This tube is the backbone of a pipette's removable head. It carries the head on the handle and houses the spring that lifts the pistons.

From its lower end:
- 0 to 13.5 mm: two plastic frame halves clamp it in a 12.66 mm seat. Each has a 2.96 mm peg at 8 mm, ending 4.85 mm from the axis.
- Inside: a 9.56 mm spring seat presses in over the first 2 mm. A 9.2 mm spring follows, then a 9.44 mm guide ring that slides up to 42.2 mm. The ring's 8.8 mm nose must stop at 43.15 mm.
- Outside: a spring of 13 mm inside diameter, and a housing bored 12.95 mm that slides.
- 45 mm: it clamps a 0.5 mm steel washer face with a 10.2 mm hole against a brass bush, threaded M10 × 1 and 11.5 mm deep.
- From above: a pushrod up to 6.55 mm across.

Load: 20 N sideways, 47 mm below the lower end. Mass: 10 g at most. We build 5,000 a year.

Mass settles the material. The tube holds about 2.9 cm³, which is 8 g in 6061-T6 and would be 23 g in steel. It is turned, then anodised for the sliding parts.

The 9.5 mm bore is reamed to 42.5 mm and gives the guide ring 0.06 mm of clearance. Beyond it the drill's cone narrows to a 7 mm neck, and the ring's nose lands on that cone, so the upper stop needs no extra part. The neck clears the pushrod.

Outside, 12.7 mm fits the frame's clamp and leaves 0.25 mm for the sliding housing. A 3 mm cross hole takes both pegs, so unscrewing the head cannot turn the tube in its clamp.

A relief 8.6 mm across and 1.5 mm wide lets the thread run out and the shoulder seat flat. It is the weakest section, with a 0.8 mm wall. Ignoring any help from the shoulder, it sees 20 × 94 / 35 mm³ = 54 MPa, well within this alloy.

The part in build123d (millimetres):

```python
"""Neck tube. Houses the piston spring, guides stem and housing and screws into the swivel bush"""

from build123d import *

TIPS_X = -108.5
TUBE_X, TUBE_D, TUBE_BORE, TUBE_NECK, TUBE_PEG, PEG_D = 63.3, 12.7, 9.5, 7, 8, 3
NECK_THREAD = 10
NECK_THREAD_L = 10.5
BAND_X = -0.2
CUT = Mode.SUBTRACT


def drawn(outline, z0, z1, draft):
    """A sketch at height z0, drawn to z1 and narrowing by its draft on the way."""
    with BuildPart() as part:
        extrude(outline, abs(z1 - z0), taper=draft)
        if part.part.center().Z * (z1 - z0) < 0:
            mirror(about=Plane.XY, mode=Mode.REPLACE)
    return Pos(0, 0, z0) * part.part


def peg(at, d, z0, z1, draft=0.75):
    with BuildSketch() as outline, Locations(at[:2]):
        Circle(d / 2)
    return drawn(outline.sketch, z0, z1, draft)


def turned(*rows):
    """A round piece about X, from the corners (x, diameter) of its section."""
    with BuildPart() as part:
        with BuildSketch():
            Polygon(*[(x, d / 2) for x, d in rows], align=None)
        revolve(axis=Axis.X)
    return part.part


TUBE_L = BAND_X - TIPS_X - TUBE_X  # to the shoulder
TUBE_BORE_L, TUBE_DRILL, RELIEF_D, RELIEF_W = 42.5, TUBE_BORE - 0.2, 8.6, 1.5

end = TUBE_L + NECK_THREAD_L
with BuildPart() as part:
    add(turned((0, TUBE_BORE), (0, TUBE_D - 0.6), (0.3, TUBE_D), (TUBE_L, TUBE_D), (TUBE_L, RELIEF_D), (TUBE_L + RELIEF_W, RELIEF_D), (TUBE_L + RELIEF_W, NECK_THREAD),
               (end - 0.6, NECK_THREAD), (end, NECK_THREAD - 1.2), (end, TUBE_NECK), (TUBE_BORE_L + 1.19, TUBE_NECK),
               (TUBE_BORE_L + 0.5, TUBE_DRILL), (TUBE_BORE_L, TUBE_DRILL), (TUBE_BORE_L, TUBE_BORE)))
    add(peg((TUBE_PEG, 0), PEG_D, -TUBE_D, TUBE_D, 0), mode=CUT)

result = part.part
```
